- Protects the motor end of a drone's arm and serves as its landing foot. 2,000 a year; the shop routs sheet and moulds plastics.
- Datum: rotor axis, at the arm's underside.
- Arm: 5.5 mm thick, a pad 23 mm wide that ends 18.9 mm outboard and narrows inboard to a 10 mm shank. It has an 8 mm hole on the axis and a 5.6 mm hole 12.2 mm outboard.
- The motor sits on top and overhangs the pad, so nothing may touch it there.
- Four M3 motor screws come from below, at 45 degrees to the arm, on circles of 16 to 19 mm. They should engage 2.5 mm, and the motor's clamping mustn't depend on this part.
- Elsewhere on the frame, screw heads hang 4.15 mm below the arm's underside and must stay off the ground.
- It has to stay on before any motor is fitted.

Heads that hang 4.15 mm down make the sole 5 mm thick, which keeps them 0.85 mm off the ground. Landing on it and hitting things with it call for TPU, moulded in a plain two-plate tool that parts where the sole's 15-degree bevel ends.

A 2 mm rim wraps the pad, drawn 0.2 mm a side too small so that it stretches on, and stops 0.3 mm below the motor's seat. A low boss, 8.2 mm across, sits tight in the arm's 8 mm hole. That friction is all that holds the guard until the motor goes on.

The screws share the work. Two opposite ones, M3 x 8, pass right through the sole and clamp motor to bare arm: 8 - 5.5 = 2.5 mm engaged. The other two, M3 x 10, bear on 2 mm seats and hold the guard: 10 - 7.5 = 2.5 mm again.

Toward the shank the rim opens and ramps down to a low heel.

The part in CadQuery (millimetres):

```python
"""Arm guard. z = 0 is the ground face of the sole, on the rotor axis; the arm's underside, the brief's datum, is at z = SOLE_T. x runs outboard."""

import math

import cadquery as cq

ARM_T = 5.5
SOLE_T = 5  # the guards' soles carry the frame clear of its screw heads
M3_CLEAR = 3.2
LEAD_IN = 0.4  # chamfer where a soft piece is pushed on
GRIP = 0.2  # a TPU seat is this much smaller than what it holds
MOTOR_CIRCLES = (16, 19)  # motor base, four M3 screws
SHAFT_RELIEF_D, TIP_HOLE_D, TIP_HOLE_X = 8, 5.6, 12.2
MOTOR_PAD = [(23.4, 0, 5.6), (7.4, 10.6, 6), (0.8, 9.2, 12), (-8, 12, 6), (-19.5, 4.7, 28)]  # tip to neck, one side
GUARD_WALL, GUARD_DROP = 1.8, 0.3  # the rim stays under the motor's seat by GUARD_DROP
GUARD_STRETCH, GUARD_BOSS_H = 0.2, 1  # the rim stretches so far a side round the motor pad; a boss stands tight in the shaft relief
GUARD_BEVEL, GUARD_SKID = 3, 15  # height and angle of the sole's bevel
GUARD_MOUTH, GUARD_HEEL_Y, GUARD_HEEL_R = (-20, 6.6, 0), 12, 3  # the rim opens toward the shank
GUARD_RIM_END, GUARD_RAMP_END, GUARD_END, GUARD_HEEL_H = -10, -12.2, -14.4, 1.1
GUARD_SEAT_T, GUARD_HEAD_D = 2, 6.2
GUARD_CORE_D = 6.5  # cores out the sole under the boss


def outline(corners):
    """A closed wire through (x, y, radius) corners."""
    points = [cq.Vector(x, y, 0) for x, y, r in corners]
    face = cq.Face.makeFromWires(cq.Wire.makePolygon(points, close=True))
    for x, y, r in corners:
        if r > 0:
            corner = cq.NearestToPointSelector((x, y, 0)).filter(face.Vertices())
            face = face.fillet2D(r, corner)
    return face.outerWire()


def grown(wire, distance, z, kind="arc"):
    """The wire offset by distance and raised to z."""
    return wire.offset2D(distance, kind)[0].moved(cq.Location(cq.Vector(0, 0, z)))


def prism(wire, height):
    return cq.Workplane("XY").add(wire).toPending().extrude(height)


def tapered_down(wire, depth, angle):
    """A solid from the wire downward, narrowing by angle."""
    inset = depth * math.tan(math.radians(angle))
    return cq.Solid.makeLoft([wire, grown(wire, -inset, -depth, "intersection")])


def motor_slots(width, depth, count=4):
    inner, outer = MOTOR_CIRCLES
    return (
        cq.Workplane("XY")
        .polarArray((inner + outer) / 4, 45, 360, count)
        .slot2D((outer - inner) / 2 + width, width)
        .extrude(depth)
    )


side = MOTOR_PAD[:-1] + [GUARD_MOUTH]
pad = outline([(x, -y, r) for x, y, r in side[:0:-1]] + side)
top, heel = SOLE_T + ARM_T - GUARD_DROP, SOLE_T + GUARD_HEEL_H

rim = grown(pad, GUARD_WALL, GUARD_BEVEL, "intersection")
part = prism(rim, top - GUARD_BEVEL).union(tapered_down(rim, GUARD_BEVEL, GUARD_SKID))
part = part.cut(prism(grown(pad, -GUARD_STRETCH, SOLE_T), ARM_T))

boss = (
    cq.Workplane("XY")
    .circle((SHAFT_RELIEF_D + GRIP) / 2)
    .extrude(SOLE_T + GUARD_BOSS_H)
    .faces(">Z")
    .chamfer(LEAD_IN)
)
core = cq.Workplane("XY").circle(GUARD_CORE_D / 2).extrude(GUARD_BEVEL)
part = part.union(boss).cut(core)
part = part.cut(cq.Workplane(obj=tapered_down(grown(pad, LEAD_IN, top), 2 * LEAD_IN, 45)))

# the rim ramps down to a low heel
ramp = (
    cq.Workplane("XZ")
    .polyline([
        (GUARD_RIM_END, top),
        (2 * GUARD_END, top),
        (2 * GUARD_END, 0),
        (GUARD_RAMP_END, 0),
        (GUARD_END, GUARD_BEVEL),
        (GUARD_END, heel),
        (GUARD_RAMP_END, heel),
    ])
    .close()
    .extrude(20, both=True)
)
part = part.cut(ramp)

# rounds the heels
heel_round = (
    cq.Workplane("XY")
    .box(-GUARD_END, 2 * GUARD_HEEL_Y, top, centered=(False, True, False))
    .edges("|Z")
    .fillet(GUARD_HEEL_R)
)
heel_cut = (
    cq.Workplane("XY")
    .box(2 * GUARD_HEEL_R, 4 * GUARD_HEEL_Y, top, centered=(True, True, False))
    .cut(heel_round)
    .translate((GUARD_END, 0, 0))
)
part = part.cut(heel_cut)

part = part.cut(motor_slots(M3_CLEAR, SOLE_T))
part = part.cut(motor_slots(GUARD_HEAD_D, SOLE_T, 2))
part = part.cut(motor_slots(GUARD_HEAD_D, SOLE_T - GUARD_SEAT_T))
part = part.cut(cq.Workplane("XY").center(TIP_HOLE_X, 0).circle(TIP_HOLE_D / 2).extrude(top))

result = part
```
